Below the last blades of a turbomolecular pump the gas is too dense for blades, so a smooth rotor skirt, 200 mm across and turning clockwise seen from above at 27,000 rpm, must drag it down along this fixed part to an outlet at up to 1.5 mbar. Heights are from its seat in the base: the base's bore is 248 mm below the seat, down to a floor at −65, and 286 mm above it; the skirt runs from −57 to 18, and fixed vanes begin at 20. The seat has six M6 threads on a 266 mm circle, every 60° from 15°. At speed the skirt grows by 0.3 mm on the radius, and in a power failure it can move 0.25 mm sideways; the gas holds chlorine, fluorine and hydrogen bromide, the base is kept at 70 °C, and 500 are made yearly.

Eight right-hand helical grooves turn the skirt's drag into a downward flow. With a lead of 160 mm they climb at about 14°, and each is 15 mm wide along the axis with a 5 mm land beside it, which hinders gas from slipping back. Their depth falls from 7 mm at the top to 1.5 at the bottom, because the gas takes less room as it is compressed.

The bore is 201.8 mm, a cold gap of 0.9 mm. Growth, a landing and the body's play in the base use 0.3 + 0.25 + 0.1 mm, so 0.25 mm remains for unequal heating and the rotor's own centring.

Aluminium 6061 carries the base's warmth to the grooves, and nickel plating resists the gases. The part is turned from tube; the grooves run out at both ends, so the milling cutter can too. The 247.8 mm body centres it in the base, and a 12 mm flange takes the screws. Their heads are sunk, as they would otherwise stand 6 mm high in the 8 mm passage under the vanes.

The part in FreeCAD (millimetres):

```python
"""Drag stator. Right-hand grooves lead the gas down as the rotor drags it clockwise.

Heights are the whole pump's: the seat in the base lies at z = 165.
"""

import FreeCAD as App
import Part
from FreeCAD import Vector

CLEAR = {3: 3.4, 4: 4.5, 5: 5.5, 6: 6.6, 8: 9, 10: 11, 12: 13}
SINK = {5: (10, 5.5), 6: (11, 6.5)}  # counterbores: diameter, depth
WIDE_SLIP = 0.1
AXIS = Vector(0, 0, 1)


def spaced(count, start=0):
    return [start + 360 * k / count for k in range(count)]


THROAT_R = 143
DRUM_R, DRAG_GAP, DRAG_R, DRAG_Z, DRAG_SEAT_Z, DRAG_TOP = 100, 0.9, 124, 108, 165, 177
DRAG_STARTS, DRAG_LEAD, DRAG_DEPTHS, DRAG_LAND = 8, 160, (1.5, 7), 5
DRAG_SCREW_M, DRAG_SCREW_R, DRAG_SCREW_ANGLES = 6, 133, spaced(6, 15)


def polar(r, angles, z=0):
    """Upright places round the axis."""
    return [App.Rotation(AXIS, a).multVec(Vector(0, -r, z)) for a in angles]


def section(outside, inside):
    """The half section of a turned piece."""
    points = [Vector(r, 0, z) for r, z in outside + inside[::-1]]
    return Part.Face(Part.makePolygon(points + points[:1]))


def straight(r, z0, z1):
    return [(r, z0), (r, z1)]


DRAG_BORE_R = DRUM_R + DRAG_GAP
DRAG_OUTSIDE = straight(DRAG_R - WIDE_SLIP, DRAG_Z, DRAG_SEAT_Z) + straight(THROAT_R - 0.5, DRAG_SEAT_Z, DRAG_TOP)
DRAG_INSIDE = straight(DRAG_BORE_R, DRAG_Z, DRAG_TOP)
DRAG_GROOVE_W = DRAG_LEAD / DRAG_STARTS - DRAG_LAND

start, rise = DRAG_Z - DRAG_GROOVE_W - 1, DRAG_TOP - DRAG_Z + DRAG_GROOVE_W + 2
helix = Part.makeHelix(DRAG_LEAD, rise, DRAG_BORE_R)
helix.translate(Vector(0, 0, start))
profile = section(straight(DRAG_BORE_R + DRAG_DEPTHS[1] + 1, start, start + DRAG_GROOVE_W),
                  straight(DRUM_R, start, start + DRAG_GROOVE_W)).OuterWire
groove = Part.Wire(helix.Edges).makePipeShell([profile], True, True)
groove = groove.common(Part.makeCone(DRAG_BORE_R + DRAG_DEPTHS[0], DRAG_BORE_R + DRAG_DEPTHS[1],
                                     DRAG_TOP - DRAG_Z + 1, Vector(0, 0, DRAG_Z - 0.5)))

stator = section(DRAG_OUTSIDE, DRAG_INSIDE).revolve(Vector(0, 0, 0), AXIS, 360)
stator = stator.cut([groove.rotated(Vector(0, 0, 0), AXIS, a) for a in spaced(DRAG_STARTS)])

sink_d, sink_depth = SINK[DRAG_SCREW_M]
holes = []
for place in polar(DRAG_SCREW_R, DRAG_SCREW_ANGLES, DRAG_TOP):
    holes.append(Part.makeCylinder(CLEAR[DRAG_SCREW_M] / 2, DRAG_TOP - DRAG_SEAT_Z + 2,
                                   place - Vector(0, 0, DRAG_TOP - DRAG_SEAT_Z + 1)))
    holes.append(Part.makeCylinder(sink_d / 2, sink_depth + 1, place - Vector(0, 0, sink_depth)))
stator = stator.cut(holes)

result = stator.removeSplitter()
Part.show(result)
```
